This floor plate squares a delivery robot's frame and carries both drives. Datum: its centre, +y rearward. The frame's outer faces lie at ±185, corners rounded 17.

Screws to pass:
- M5 into posts (±175; ±175), bars (±157.5; ±175) and rails (±175; -138, -72, 50, 130)
- M8 into drive brackets (±100, ±140; -137, -63), with 6 mm pins at (±120; -137, -63)
- M6 for the castor bracket (±119; 95, 165)

Units to hold:
- on top, M4 (±46, ±154; 24) and M3 (±23; 0), (±33; 38)
- below, sensors, M3 (±115, ±165; -100), leads at (±140; -100)

The castor swivels about (0; 172) and sweeps a radius of 76 at the plate's height. A kerb blow pulls each drive bracket outward with 490 N. Spray gets in and must get out. Ten a year.

One flat plate can locate everything on the list, so I cut it by laser from 6 mm 6061-T6 and anodise it. Six millimetres give the M4 and M3 screws threads of 1.5 and 2 diameters, so the units need no nuts below.

The outline follows the frame: 370 x 370, corners 17. A well 188 mm wide, round about the swivel, leaves the castor 18 mm all round for slush and grit. It opens through the rear edge, and 91 mm of plate remain on each side of it.

The 5.5 mm screw holes, the pin holes and the threads are drilled, since they are no larger than the plate is thick; the rest are lasered. The pin holes are drilled 5.8 mm at first, and the fitter reams them to 6 mm through plate and bracket together, so that both pins line up. The pins take the 490 N and fix each drive's alignment, so the M8 holes can have 1 mm of play. Six 6.6 mm holes drain the floor, and 13 mm holes pass the sensor leads. The front edge has a recess 294 wide and 16 deep.

The part in build123d (millimetres):

```python
"""Base plate."""

from build123d import *

SIDES = (1, -1)
CUT = Mode.SUBTRACT


def pairs(*spots):
    """Each spot and its mirror image across the centre plane."""
    return [(side * x, *rest) for side in SIDES for x, *rest in spots]


def grid(x, y, dx, dy):
    return [(x + i * dx / 2, y + j * dy / 2) for i in SIDES for j in SIDES]


CLEAR = {3: 3.4, 4: 4.5, 5: 5.5, 6: 6.6, 8: 9}
HALF, PROFILE, ROUND_R = 185, 20, 17
MID, INNER = HALF - PROFILE / 2, HALF - PROFILE
BAR = 15
BAR_X = INNER - BAR / 2
BASE_T, BASE_RAIL_YS, DRAINS = 6, (50, 130), pairs((65, -150), (150, -30), (150, 130))
AXLE_Y = -100
FOOT_BOLTS = grid(120, 0, 40, 74)
FOOT_DOWELS = [(120, -37), (120, 37)]
DOWEL_D = 6
CASTOR_Y = 172
WELL_R = 94
HAT_BOLTS = grid(0, 130, 238, 70)
HOOP_Y = -105
LEG_PITCH = 66
KERB_X = 140
KERB_EAR = 25
LEAD_HOLE = 13
DRIVER_SPOTS = pairs((100, 24))
DRIVER_EAR = 54
IMU_Y = 0
IMU_EAR = 23
CHOPPER_Y = 38
CHOPPER_EAR = 33


def rod(d, low, high, spots=((0, 0),), plane=Plane.XY, mode=Mode.ADD):
    """Round bars square to the plane."""
    with Locations(*[plane.location * Pos(x, y, (low + high) / 2) for x, y in spots]):
        Cylinder(d / 2, abs(high - low), mode=mode)


def bore(d, low, high, spots=((0, 0),), plane=Plane.XY):
    rod(d, low, high, spots, plane, CUT)


def slab(face, low, high, plane=Plane.XY, mode=Mode.ADD):
    extrude(plane.offset(low) * face, amount=high - low, dir=plane.z_dir, mode=mode)


def oblong(w, h, r=0, spots=((0, 0),)):
    with BuildSketch() as shape:
        with Locations(*spots):
            if not r:
                Rectangle(w, h)
            elif 2 * r >= min(w, h):
                SlotOverall(max(w, h), min(w, h), rotation=90 * (h > w))
            else:
                RectangleRounded(w, h, r)
    return shape.sketch


LEG_SPOTS = grid(0, HOOP_Y, 2 * MID, LEG_PITCH)
BASE_RAIL_SCREWS = pairs(*[(MID, y) for y in BASE_RAIL_YS])
BASE_BOLTS, BASE_DOWELS = (pairs(*[(x, AXLE_Y + y) for x, y in spots]) for spots in (FOOT_BOLTS, FOOT_DOWELS))
DRIVER_SCREWS = [(x + s * DRIVER_EAR, y) for x, y in DRIVER_SPOTS for s in SIDES]
KERB_SCREWS, IMU_SCREWS = pairs((KERB_X - KERB_EAR, AXLE_Y), (KERB_X + KERB_EAR, AXLE_Y)), pairs((IMU_EAR, IMU_Y))
CHOPPER_SCREWS = pairs((CHOPPER_EAR, CHOPPER_Y))
BASE_FRAME_SCREWS = [*grid(0, 0, 2 * MID, 2 * MID), *grid(0, 0, 2 * BAR_X, 2 * MID), *BASE_RAIL_SCREWS, *LEG_SPOTS]
BASE_THREADS = {4: DRIVER_SCREWS, 3: KERB_SCREWS + IMU_SCREWS + CHOPPER_SCREWS}

recess = INNER - BAR - 3
with BuildPart() as base:
    slab(oblong(2 * HALF, 2 * HALF, ROUND_R), 0, BASE_T)
    slab(oblong(2 * recess, 2 * (PROFILE - 4), 6, [(0, -HALF)]), 0, BASE_T, mode=CUT)
    slab(oblong(2 * WELL_R, 4 * WELL_R, WELL_R, [(0, CASTOR_Y + WELL_R)]), 0, BASE_T, mode=CUT)  # the castor swings here
    bore(CLEAR[5], 0, BASE_T, BASE_FRAME_SCREWS)
    bore(CLEAR[8], 0, BASE_T, BASE_BOLTS)
    bore(DOWEL_D, 0, BASE_T, BASE_DOWELS)
    bore(CLEAR[6], 0, BASE_T, HAT_BOLTS + DRAINS)
    bore(LEAD_HOLE, 0, BASE_T, pairs((KERB_X, AXLE_Y)))
    for d, spots in BASE_THREADS.items():
        bore(d, 0, BASE_T, spots)

result = base.part
```
